- Closes the hose end of a helium compressor cabinet, carries its connectors and admits cooling air. 300 a year, indoors.
- Datum: cabinet centreline and room floor, seen from outside, in mm (x, z).
- Base rim: lies behind the panel, z 50 to 66; M4 screws at (±93, 58).
- Cover: 307.6 wide and z 338.8 high inside, 8 outer corner radius. Its M4 screws sit 10 behind the face: on top at x ±93, on both sides at z 105 and 270.
- Gas couplings, 15.9 thread: (73, 309), (123, 309). For service the first is drawn back 25, its nose then 7 behind the face, and lifted straight up.
- Round sockets, 16 with 14.4 flats: (-123, 309), (-123, 273).
- Fuse holders, 14 with 12.4 flats: x -80, -50, -20, 10 at z 309.
- Cord bush, 16 with 14.4 flats: (132, 78).
- Recessed switch: 46 × 11 upright access at (-134, 213).
- Air opening: 155 × 190 at (0, 178).
- M4 earth studs, 10 behind the face: right side z 190, left z 135.

The panel must carry eleven openings and also tie the cover to the base. I cut it from 1.2 mm DC01 sheet by laser, bend three flanges and powder-coat it. Laser cutting suits so many different holes at 300 a year.

The flanges are 20 mm deep, which puts the cover's screws at mid-depth. Across them the panel measures 307.2 mm, leaving 0.2 mm a side for paint. The side flanges run from z 67 to 332, so they clear the base rim and the cover's rounded corners. Six 5.4 mm holes take clinch nuts, because 1.2 mm is too thin for a good M4 thread.

Sockets, fuse holders and bush get holes with two flats, so they can't turn when tightened. The first two have 0.4 mm of play.

The removable coupling would strike the top flange on its way up. A notch 22 mm wide and 14.5 mm deep lets its 15.9 mm nose through and leaves the bend whole.

The part in CadQuery (millimetres):

```python
"""Connection panel. Here y is the height above the floor, the brief's z, and z points out of the cabinet."""

import cadquery as cq

WIDTH, DEPTH, HEIGHT = 310, 420, 340
UNDER = 50                                    # room for the castors
THIN = 1.2                                    # the sheet; inside bend radius = thickness
COVER_R, PAINT_GAP = 8, 0.2
INNER = WIDTH / 2 - THIN - PAINT_GAP          # half width of base and panels
RIM = 16
LIP = 20
LOW_Z, EDGE_Y = 58, 200                       # screw lines along the base and the panels
SIDE_ZS = (105, 270)
REAR_SCREW_XS = (-93, 93)
CLINCH_HOLE = 5.4
EARTH_HOLE = 4
PANEL_EARTH_Z, SOCKET_EARTH_Z = 190, 135
ROW_Z = 309
SOCKETS = [(-123, ROW_Z), (-123, 273)]
FUSES = [(-80 + 30 * k, ROW_Z) for k in range(4)]
SUPPLY_X, RETURN_X = 73, 123
WINDOW, WINDOW_Z = (155, 190), 178
SLIDE_AT = (-134, 213)
SLIDE_SLOT = (46, 11)
CORD_AT = (132, 78)
SOCKET_THREAD = 16
FUSE_THREAD = 14
BUSH_D = 16
HOLE_PLAY = 0.4
FLAT = 0.8
COUPLING_HOLE = 16.3
NOTCH = (22, 14.5)
SIDES = (-1, 1)


def flange(middle, out, length, height, t, way=(0, 0, 1)):
    """A square bend and its leg. It begins at middle, on the plate's outside face, and rises along way."""
    plane = cq.Plane(origin=middle, xDir=out, normal=cq.Vector(*out).cross(cq.Vector(*way)))
    c = 0.5 ** 0.5
    return (
        cq.Workplane(plane)
        .moveTo(0, 0)
        .threePointArc((2 * t * c, 2 * t * (1 - c)), (2 * t, 2 * t))
        .lineTo(2 * t, height)
        .lineTo(t, height)
        .lineTo(t, 2 * t)
        .threePointArc((t * c, t * (2 - c)), (0, t))
        .close()
        .extrude(length / 2, both=True)
    )


def double_d(d, z0, z1):
    """A round with two flats."""
    plane = cq.Workplane("XY", origin=(0, 0, z0))
    flats = plane.rect(d - 2 * FLAT, d + 1).extrude(z1 - z0)
    return plane.circle(d / 2).extrude(z1 - z0).intersect(flats)


# An end panel, its face on z = 0, with flanges that go in under the cover.
x, top = INNER - 2 * THIN, HEIGHT - 3 * THIN
low, high = UNDER + RIM + 1, HEIGHT - COVER_R
edge = EDGE_Y - DEPTH / 2                     # z of the screw line on the flanges, behind the face

part = (
    cq.Workplane("XY")
    .center(0, (top + UNDER) / 2)
    .rect(2 * x, top - UNDER)
    .extrude(-THIN)
    .edges("|Z")
    .fillet(2)
)
part = part.union(flange((0, top, 0), (0, 1, 0), WIDTH - 2 * COVER_R, LIP, THIN, (0, 0, -1)))
for s in SIDES:
    part = part.union(flange((s * x, (low + high) / 2, 0), (s, 0, 0), high - low, LIP, THIN, (0, 0, -1)))

# clinch nuts and earth studs in the flanges
top_plane = cq.Workplane("XZ", origin=(0, HEIGHT, 0))
part = part.cut(
    top_plane.pushPoints([(sx, edge) for sx in REAR_SCREW_XS]).circle(CLINCH_HOLE / 2).extrude(3 * THIN)
)
part = part.cut(
    cq.Workplane("YZ")
    .pushPoints([(z, edge) for z in SIDE_ZS])
    .circle(CLINCH_HOLE / 2)
    .extrude(WIDTH / 2, both=True)
)
for s, z in ((1, PANEL_EARTH_Z), (-1, SOCKET_EARTH_Z)):
    part = part.cut(
        cq.Workplane("YZ", origin=(s * INNER, z, edge)).circle(EARTH_HOLE / 2).extrude(-s * 2 * THIN)
    )

# screws, sockets, fuses, cord and couplings
part = part.cut(
    cq.Workplane("XY").pushPoints([(sx, LOW_Z) for sx in REAR_SCREW_XS]).circle(2.5).extrude(-THIN)
)
for d, places in ((SOCKET_THREAD + HOLE_PLAY, SOCKETS), (FUSE_THREAD + HOLE_PLAY, FUSES), (BUSH_D, [CORD_AT])):
    for px, py in places:
        part = part.cut(double_d(d, -THIN, 0).translate((px, py, 0)))
part = part.cut(
    cq.Workplane("XY")
    .pushPoints([(SUPPLY_X, ROW_Z), (RETURN_X, ROW_Z)])
    .circle(COUPLING_HOLE / 2)
    .extrude(-THIN)
)

# notch in the top flange
part = part.cut(
    cq.Workplane("XZ", origin=(SUPPLY_X, HEIGHT, -LIP))
    .rect(NOTCH[0], 2 * NOTCH[1])
    .extrude(3 * THIN)
    .edges("|Y")
    .fillet(2)
)

# window and slide slot
part = part.cut(cq.Workplane("XY").center(0, WINDOW_Z).rect(*WINDOW).extrude(-THIN))
part = part.cut(cq.Workplane("XY").center(*SLIDE_AT).slot2D(*SLIDE_SLOT, 90).extrude(-THIN))

result = part
```
